Two equal gears sit at the ends of a three-gear train across a robot's wrist, so we need 600 a year for 300 robots. Each is fixed on its own 20 mm shaft.

With z = 0 at the outer face of the shaft's bearing and z outward: the bearing's inner ring is 27 mm across, its outer ring begins at 35 mm, and a still cartridge face, 88 mm across, lies level with it. The shaft ends at z = 19.5 and has a threaded centre hole; its key seat is yours to specify. The middle gear has 35 teeth, module 2, 20°, stands 68 mm away and covers z = 4 to 20. A cover leaves room up to z = 28 near the shaft and 23 further out.

Peak torque is 35 N m either way, speed up to 1,940 rpm, in grease.

Centre distance and mate give 33 teeth, 70 mm across the tips. At the peak each mesh carries 35 / 0.033 = 1.06 kN on a 16 mm face.

A plain disc against the bearing would rub on the still cartridge. So a 31 mm hub, 4 mm long, stands the teeth off that face. It bears on the bearing's inner ring and stays inside the outer ring.

The bore is a light press fit, and a keyway for a 6 × 6 key carries reversing torque. The key is 16 mm long; its seat in the shaft is 3.6 mm deep and runs from z = 1.5 to 17.5. The hub leaves about 2.5 mm over the keyway's corners. The gear's outer face stands 0.5 mm beyond the shaft, so an end washer clamps the gear and not the shaft.

It is turned from 16MnCr5, broached, hobbed and case-hardened for wear, then ground in the bore.

The model, in build123d:

```python
"""Spur gear. The bearing's outer face, z = 0 in the brief, lies at z = -95 here, and outward is -z."""

import math
from functools import cache
from typing import NamedTuple
from build123d import *

X, Y, Z = Vector(1, 0, 0), Vector(0, 1, 0), Vector(0, 0, 1)
PITCH = {3: 0.5, 4: 0.7, 5: 0.8, 6: 1, 8: 1.25, 10: 1.5, 12: 1.75, 16: 2, 18: 1.5, 20: 2.5, 22: 1.5}
CLEARANCE = {3: 3.4, 4: 4.5, 5: 5.5, 6: 6.6, 8: 9, 10: 11, 12: 13.5, 16: 17.5, 20: 22}
PLAY = 0.04  # off the shaft, in a slip fit
TIGHT = 0.02  # on the shaft, in a press fit
SNUG = 0.01  # off the bore of a keyed gear, which is pressed on cold


def side(normal, x=0, y=0, z=0):
    """The plane through a point that looks along a main axis."""
    return Plane((x, y, z), x_dir=Y if normal.X else X, z_dir=normal)


def polar(r, angle):
    return r * math.cos(math.radians(angle)), r * math.sin(math.radians(angle))


def ring(pcd, count, start=None):
    """A bolt circle; it straddles the axes unless it has a start."""
    return [polar(pcd / 2, (180 / count if start is None else start) + 360 * k / count) for k in range(count)]


def corners(u, v):
    return [(u, v), (-u, v), (-u, -v), (u, -v)]


POINT, JIG_POINT = (math.tan(math.radians(angle)) for angle in (20, 31))  # height of a drill's point over its radius: carbide, and the twist drills of the jigs


class Seat(NamedTuple):
    """A round machined face or bore. The plane is its floor; it starts from a cored hole, and may have a lead-in at its mouth."""
    plane: Plane
    d: float
    height: float
    hole: float = 0
    mouth: float = 0


class Flat(NamedTuple):
    """A milled rectangle with round corners. The plane is its floor."""
    plane: Plane
    length: float
    width: float
    height: float
    r: float = 11


class Track(NamedTuple):
    """A milled piece of a ring with round corners, to an angle on both sides of the x axis. The plane is its floor."""
    plane: Plane
    inner: float
    outer: float
    angle: float
    height: float
    r: float = 10


class Holes(NamedTuple):
    """Holes that are drilled, tapped, reamed, or reamed to their floor for a gauge, down from the plane; spot is (d, height) of a counterbore whose floor is the plane."""
    plane: Plane
    points: list
    d: float
    depth: float
    kind: str = "drill"
    spot: tuple = ()
    over: float = 0  # metal that stands above the plane
    point: float = POINT

    @property
    def drill(self):
        return {"tap": round((self.d - PITCH.get(self.d, 0)) * 10 + 0.01) / 10, "ream": self.d - 0.2}.get(self.kind, self.d)

    @property
    def drilled(self):
        return self.depth + {"tap": math.ceil(2.5 * PITCH.get(self.d, 0)), "ream": 2}.get(self.kind, 0)


LEAD = 0.8  # lead-in of seats


class Circlip(NamedTuple):
    """A retaining ring for a bore, DIN 472, and its groove."""
    bore: float
    thickness: float
    groove: float
    groove_width: float
    lug: float
    back: float


MIDDLE_CLIP = Circlip(62, 2, 65, 2.15, 7.3, 5.5)
SMALL_CLIP = Circlip(42, 1.75, 44.5, 1.85, 5.9, 4.1)


def section_of(points):
    """(d, z) or (d, z, chamfer) corners as (r, z) points."""
    out = []
    for before, corner, after in zip(points[-1:] + points[:-1], points, points[1:] + points[:1]):
        here = Vector(corner[0] / 2, corner[1])
        if len(corner) == 2:
            out.append((here.X, here.Y))
            continue
        for other in (before, after):
            cut = here + (Vector(other[0] / 2, other[1]) - here).normalized() * corner[2]
            out.append((cut.X, cut.Y))
    return out


def spun(points, plane=Plane.XY, mode=Mode.ADD):
    """Revolves a section about the plane's normal."""
    with BuildSketch(Plane(plane.origin, x_dir=plane.x_dir, z_dir=-plane.y_dir)) as cut:
        Polygon(*section_of(points), align=None)
    return revolve(cut.sketch, Axis(plane.origin, plane.z_dir), mode=mode)


def boss(plane, d, z0, z1, draft=0, mode=Mode.ADD):
    """A round boss or hole, d across at z0, that narrows toward z1 by its draft."""
    return spun([(0, z0), (d, z0), (d - 2 * abs(z1 - z0) * math.tan(math.radians(draft)), z1), (0, z1)], plane, mode)


def outline(plane, points, r=0):
    """A polygon with round corners."""
    area = sum(a[0] * b[1] - a[1] * b[0] for a, b in zip(points, points[1:] + points[:1]))
    with BuildSketch(plane) as shape:
        Polygon(*(points if area > 0 else points[::-1]), align=None)
        if r:
            fillet(shape.vertices(), r)
    return shape.sketch


def panel(plane, length, width, r=0, at=(0, 0)):
    return outline(plane, [(at[0] + u, at[1] + v) for u, v in corners(length / 2, width / 2)], r)


def slot(plane, length, width, angle=0):
    with BuildSketch(plane) as shape:
        SlotOverall(length, width, rotation=angle)
    return shape.sketch


def sector(plane, inner, outer, angle, r=0):
    """A piece of a ring, to an angle on both sides of the x axis, with round corners."""
    with BuildSketch(plane) as shape:
        with BuildLine():
            ThreePointArc(polar(outer, -angle), (outer, 0), polar(outer, angle))
            Line(polar(outer, angle), polar(inner, angle))
            ThreePointArc(polar(inner, angle), (inner, 0), polar(inner, -angle))
            Line(polar(inner, -angle), polar(outer, -angle))
        make_face()
        if r:
            fillet(shape.vertices(), r)
    return shape.sketch


def spots(plane, points):
    return [Location(plane) * Pos(u, v) for u, v in points]


def cutter(feature):
    """What a machined feature takes away."""
    with BuildPart() as tool:
        if isinstance(feature, Flat):
            size = Plane.XY, feature.length, feature.width
            extrude(panel(*size, feature.r) if feature.width > 2 * feature.r else slot(*size), feature.height)
        elif isinstance(feature, Track):
            extrude(sector(Plane.XY, feature.inner, feature.outer, feature.angle, feature.r), feature.height)
        elif isinstance(feature, Seat):
            d, top, mouth = feature.d, feature.height, feature.mouth
            wall = [(d, mouth - LEAD), (d + 2 * LEAD + 0.4, mouth + 0.2), (d, mouth + 0.2)] if mouth else []
            spun([(feature.hole, 0), (d, 0), *wall, (d, top), (feature.hole, top)])
        else:
            d, drill, deep = feature.d, feature.drill, feature.drilled
            head = [(0, feature.spot[1]), (feature.spot[0], feature.spot[1]), (feature.spot[0], 0), (d, 0)] if feature.spot else [(0, feature.over), (d, feature.over)]
            step = [(d, -feature.depth), (drill, -feature.depth)] if drill < d else []
            spun([*head, *step, (drill, -deep), (0, -deep - drill / 2 * feature.point)])
    return tool.part


def machine(features):
    """Cuts the features from the part that is being built."""
    tools = [(cutter(f), spots(f.plane, getattr(f, "points", [(0, 0)])), isinstance(f, Holes)) for f in features]
    for holes in (False, True):
        if cuts := [place * tool for tool, places, drilled in tools if drilled == holes for place in places]:
            add(cuts, mode=Mode.SUBTRACT)


class Motor(NamedTuple):
    square: float
    flange: float
    across_corners: float
    pilot: float
    pcd: float
    screw: int
    flats: float  # of the eight-sided body
    body_end: float
    bell_end: float
    cap_d: float
    length: float
    shaft: float
    shoulder: float
    shaft_end: float
    end_screw: int
    key: tuple  # width, height, length
    sockets: tuple  # power and encoder, behind the flange
    o_ring: tuple
    plugs: tuple  # power and encoder

    @property
    def points(self):
        return ring(self.pcd, 4)

    @property
    def key_at(self):
        return self.shaft_end - 3 - self.key[2] / 2

    @property
    def rooms(self):
        """Stator, brake and encoder, each as (d, front, back)."""
        return [(self.flats - 16, -0.1 * self.length, -0.62 * self.length), (self.flats - 34, -0.68 * self.length, 4 - self.body_end), (self.cap_d - 16, -self.bell_end - 4, 6 - self.length)]

    @property
    def socket_planes(self):
        return [side(X, self.flats / 2 + 10, z=-self.sockets[0]), side(X, self.cap_d / 2 + 10, z=-self.sockets[1])]

    @property
    def work(self):
        return [Holes(side(Z, z=self.shaft_end), [(0, 0)], self.end_screw, 2.5 * self.end_screw + 3, "tap")]


LARGE_PLUG, POWER_PLUG, ENCODER_PLUG = (58, 2, 44, 30), (32, 1.5, 44, 24), (20, 1, 30, 15)  # thread, pitch, height of the outlet, outlet d
MAIN_MOTOR = Motor(176, 20, 233, 114.3, 200, 12, 172, 350, 384, 142, 445, 35, 13, 79, 10, (10, 8, 50), (314, 415), (122, 3), (LARGE_PLUG, ENCODER_PLUG))
WRIST_MOTOR = Motor(120, 10, 162, 110, 145, 8, 112, 240, 250, 88, 290, 22, 10, 45, 6, (6, 6, 25), (216, 270), (112, 2), (POWER_PLUG, ENCODER_PLUG))
SLEEVE_TOP, SLEEVE_D, SLEEVE_BORE, SLEEVE_POINTS = 135, 150, 96, ring(132, 6)  # input sleeve of the J1 reducer
SMALL_KEY, TUBE_KEY, J6_KEY = (6, 6, 16), (8, 5, 18), (6, 4, 18)  # DIN 6885 A; the tubes and the thin hub of the J6 gear take the low form


def key_depth(key):
    return 0.6 * key[1]


def keyway_top(d, key):
    return d / 2 + key[1] - key_depth(key) + 0.3


def keyway(d, key, z0, z1):
    top = keyway_top(d, key)
    extrude(panel(side(Z, z=z0), top, key[0] + PLAY, at=(top / 2, 0)), z1 - z0, mode=Mode.SUBTRACT)


J1_OUTPUT = 140  # the deck that carries the reducer
J1_MODULE, J1_TEETH = 2.5, (25, 110)
CENTRE_BEARING, CENTRE_BEARING_AT = (110, 140, 16), 320  # 6822
WRIST_MOTOR_FACE = 22
WRIST_MODULE, WRIST_STAGES = 2, {4: (37, 100), 5: (45, 92), 6: (23, 37)}  # teeth of pinion and gear
J6_GEAR_AT, J5_GEAR_AT, J4_GEAR_AT, FACE, J6_FACE = 54, 77, 94, 14, 16  # along the forearm
SHAFT_BEARING, SHAFT_BEARING_AT = (55, 90, 18), 156  # 6011
TRAIN_TEETH = (33, 35)  # cross shafts, idler


class Round(NamedTuple):
    """A turned piece about Z: its outside and its inside as (d, z[, chamfer]) from the low end up, thread reliefs (d, z0, z1), holes and key seats, and grooves (d, z0, z1) in its bore and round its outside."""
    outside: list
    inside: list = []
    reliefs: list = []
    work: list = []
    grooves: list = []
    necks: list = []


def turned(piece):
    inside = piece.inside or [(0, piece.outside[0][1]), (0, piece.outside[-1][1])]
    spun(piece.outside + inside[::-1])
    for d, z0, z1 in piece.reliefs + piece.necks:
        spun([(d, z0), (d + 10, z0), (d + 10, z1), (d, z1)], mode=Mode.SUBTRACT)
    for d, z0, z1 in piece.grooves:
        boss(Plane.XY, d, z0, z1, mode=Mode.SUBTRACT)
    machine(piece.work)


PRESSURE_ANGLE, BACKLASH = math.radians(20), 0.04  # off each gear's teeth: 0.08 in a mesh


class Teeth(NamedTuple):
    module: float
    count: int
    z0: float
    z1: float

    @property
    def tip(self):
        return self.module * (self.count + 2)


def half_gap(module, count, backlash, at):
    """Half the angle of a tooth gap at a radius."""
    r = module * count / 2
    base = r * math.cos(PRESSURE_ANGLE)
    involute = lambda angle: math.tan(angle) - angle
    return math.degrees(math.pi / 2 / count + backlash / 2 / r - involute(PRESSURE_ANGLE) + involute(math.acos(base / max(at, base))))


def flank(module, count, backlash):
    """Root, form, middle and tip of an involute flank as (r, half the gap's angle)."""
    r = module * count / 2
    root, tip = r - 1.25 * module, r + module
    form = max(r * math.cos(PRESSURE_ANGLE), root)
    return [(at, half_gap(module, count, backlash, at)) for at in (root, form, 0.55 * form + 0.45 * tip, tip)]


def gap_face(plane, points):
    """A tooth gap from one flank's (height, half width) points, open beyond the tip."""
    root, form, middle, tip = points
    over = (tip[0] + 0.6, tip[1] + 0.3)
    other = lambda p: (p[0], -p[1])
    with BuildSketch(plane) as gap:
        with BuildLine():
            Polyline(*([other(form)] if form != root else []), other(root), root, *([form] if form != root else []))
            ThreePointArc(form, middle, tip)
            Polyline(tip, over, other(over), other(tip))
            ThreePointArc(other(tip), other(middle), other(form))
        make_face()
    return gap.sketch


def cut_teeth(teeth):
    """Spur teeth, with a tooth on +x."""
    with BuildPart() as gap:
        extrude(gap_face(side(Z, z=teeth.z0), [polar(*p) for p in flank(teeth.module, teeth.count, BACKLASH)]), teeth.z1 - teeth.z0)
    add([Rot(0, 0, (k + 0.5) * 360 / teeth.count) * gap.part for k in range(teeth.count)], mode=Mode.SUBTRACT)


class Gear(NamedTuple):
    blank: Round
    teeth: Teeth
    keyway: tuple = ()  # bore, key, from, to


@cache
def make_gear(name):
    blank, teeth, way = GEARS[name]
    with BuildPart() as gear:
        turned(blank)
        cut_teeth(teeth)
        if way:
            keyway(*way)
    return gear.part


def wheel(teeth):
    return [(teeth.tip, teeth.z0, 0.4), (teeth.tip, teeth.z1, 0.4)]


def bore(d, z0, z1):
    return [(d, z0, 0.5), (d, z1, 0.5)]


JOURNAL, SMALL_BEARING = 20, (20, 42, 12)  # 6004
MIDDLE_BEARING, STEADY = (35, 62, 14), (17, 35, 10)  # 6007, 6003
J4_JOURNAL, J5_JOURNAL = SHAFT_BEARING[0], MIDDLE_BEARING[0]
SMALL_BEARING_AT, MIDDLE_BEARING_AT = 81, 117  # along the forearm
SEALS = {"J4 gear seal": (70, 90, 10), "J5 gear seal": (48, 62, 8), "J6 gear seal": (30, 42, 7), "J5 mitre seal": (50, 80, 8), "J6 mitre seal": (STEADY[0], 37, 7)}
J4_LAND, J5_LAND, J6_LAND, J5_SHANK, J6_SHANK = (size[0] for size in SEALS.values())
CENTRE_GEAR_AT = J1_OUTPUT + SLEEVE_TOP
CENTRE_SCREW_SEAT = 26
PINION_END = WRIST_MOTOR.shaft_end + 3  # where a wrist pinion's end washer lies
SPUR_FACE = (-115, -99)  # across the wrist
OUTER_BEARING_AT = -95
IDLER_BEARING_AT = -113
SMALL_SEAT = SMALL_BEARING[1] - TIGHT  # N7, for the outer ring of a 6004
PINION_BORE = WRIST_MOTOR.shaft  # H6 on the motor's h6, 0 to 0.026 of play: it slides over the key, and the end screw clamps it to the shaft's shoulder


def wrist_pinion(count, front, width):
    """A pinion whose hub reaches from the motor's shoulder to its gear. Where the teeth lie beyond the motor's shaft, a 6004 under them takes their force."""
    teeth, start = Teeth(WRIST_MODULE, count, front - WRIST_MOTOR_FACE - width, front - WRIST_MOTOR_FACE), WRIST_MOTOR.shoulder
    hub, inside = 40, bore(PINION_BORE, start, PINION_END)
    if teeth.z0 > PINION_END:
        seat = teeth.z1 - SMALL_BEARING[2]
        hub, inside = 46, [*inside, (32, PINION_END), (32, seat - 1), (37, seat - 1), (37, seat), (SMALL_SEAT, seat), (SMALL_SEAT, teeth.z1, 0.5)]
    return Gear(Round([(hub, start, 1), (hub, teeth.z0), *wheel(teeth)], inside), teeth, (WRIST_MOTOR.shaft, WRIST_MOTOR.key, start, PINION_END))


def shaft_gear(count, length, hub, land, nose, journal, bearing, bearing_at, clip, collar=0):
    """A gear on a hollow shaft, with a land for its seal, and the seat and the circlip's groove for the next shaft's bearing; a collar carries the seat on behind the teeth."""
    teeth, seat = Teeth(WRIST_MODULE, count, 0, FACE), bearing_at + bearing[2]
    outside = [*([(hub, -collar, 0.5), (hub, 0)] if collar else []), *wheel(teeth), (hub, FACE), (hub, seat + 5, 0.5), (land, seat + 5), (land, length - 2, 1), (nose, length - 2), (nose, length, 0.5)]
    inside = [(bearing[1] - TIGHT, -collar, 0.5), (bearing[1] - TIGHT, seat), *bore(journal - SNUG, seat, length)]
    return Gear(Round(outside, inside, grooves=[(clip.groove, bearing_at - clip.groove_width, bearing_at)]), teeth, (journal, TUBE_KEY, seat, length))


CENTRE_TEETH = Teeth(J1_MODULE, J1_TEETH[1], 12, 40)
J1_PINION_TEETH = Teeth(J1_MODULE, J1_TEETH[0], 48, MAIN_MOTOR.shaft_end + 1)
J6_GEAR_TEETH = Teeth(WRIST_MODULE, WRIST_STAGES[6][1], 0, J6_FACE)
J6_HUB, SMALL_BORE = SMALL_BEARING_AT - J6_GEAR_AT, JOURNAL - SNUG
SPUR_TEETH, IDLER_TEETH = (Teeth(WRIST_MODULE, count, *SPUR_FACE) for count in TRAIN_TEETH)
CENTRE_SHOULDER, CENTRE_JOURNAL = CENTRE_BEARING_AT - CENTRE_GEAR_AT, CENTRE_BEARING[0] + TIGHT
GEARS = {
    "Centre gear": Gear(Round([(170, -4, 1), (170, CENTRE_TEETH.z0), *wheel(CENTRE_TEETH), (116, CENTRE_TEETH.z1), (116, CENTRE_SHOULDER), (CENTRE_JOURNAL, CENTRE_SHOULDER), (CENTRE_JOURNAL, CENTRE_SHOULDER + CENTRE_BEARING[2], 0.8)],
                              [(SLEEVE_D, -4, 0.8), (SLEEVE_D, 0), *bore(SLEEVE_BORE, 0, CENTRE_SHOULDER + CENTRE_BEARING[2])],
                              work=[Holes(side(Z, z=CENTRE_SCREW_SEAT), SLEEVE_POINTS, CLEARANCE[8], CENTRE_SCREW_SEAT + 1, spot=(14, 15))]), CENTRE_TEETH),
    "J1 pinion": Gear(Round([(54, MAIN_MOTOR.shoulder, 1), (54, J1_PINION_TEETH.z0), *wheel(J1_PINION_TEETH)], bore(MAIN_MOTOR.shaft, MAIN_MOTOR.shoulder, J1_PINION_TEETH.z1)),
                      J1_PINION_TEETH, (MAIN_MOTOR.shaft, MAIN_MOTOR.key, MAIN_MOTOR.shoulder, J1_PINION_TEETH.z1)),
    "J4 pinion": wrist_pinion(WRIST_STAGES[4][0], J4_GEAR_AT + FACE + 1, FACE + 2),
    "J5 pinion": wrist_pinion(WRIST_STAGES[5][0], J5_GEAR_AT + FACE + 1, FACE + 2),
    "J6 pinion": wrist_pinion(WRIST_STAGES[6][0], WRIST_MOTOR_FACE + PINION_END, J6_FACE + 2),
    "J4 gear": shaft_gear(WRIST_STAGES[4][1], SHAFT_BEARING_AT - J4_GEAR_AT, 78, J4_LAND, 66, J4_JOURNAL, MIDDLE_BEARING, MIDDLE_BEARING_AT - J4_GEAR_AT, MIDDLE_CLIP),
    "J5 gear": shaft_gear(WRIST_STAGES[5][1], MIDDLE_BEARING_AT - J5_GEAR_AT, 54, J5_LAND, 45, J5_JOURNAL, SMALL_BEARING, SMALL_BEARING_AT - J5_GEAR_AT, SMALL_CLIP, collar=6),
    "J6 gear": Gear(Round([*wheel(J6_GEAR_TEETH), (J6_LAND, J6_GEAR_TEETH.z1), (J6_LAND, J6_HUB, 1)], bore(SMALL_BORE, 0, J6_HUB)), J6_GEAR_TEETH, (JOURNAL, J6_KEY, 0, J6_HUB)),
    "Spur gear": Gear(Round([*wheel(SPUR_TEETH), (31, SPUR_FACE[1]), (31, OUTER_BEARING_AT, 0.5)], bore(SMALL_BORE, SPUR_FACE[0], OUTER_BEARING_AT)), SPUR_TEETH, (JOURNAL, SMALL_KEY, SPUR_FACE[0], OUTER_BEARING_AT)),
    "Idler gear": Gear(Round(wheel(IDLER_TEETH), [(37, SPUR_FACE[0], 0.5), (37, IDLER_BEARING_AT), (SMALL_SEAT, IDLER_BEARING_AT), (SMALL_SEAT, SPUR_FACE[1], 0.5)]), IDLER_TEETH),
}

result = make_gear('Spur gear')
```
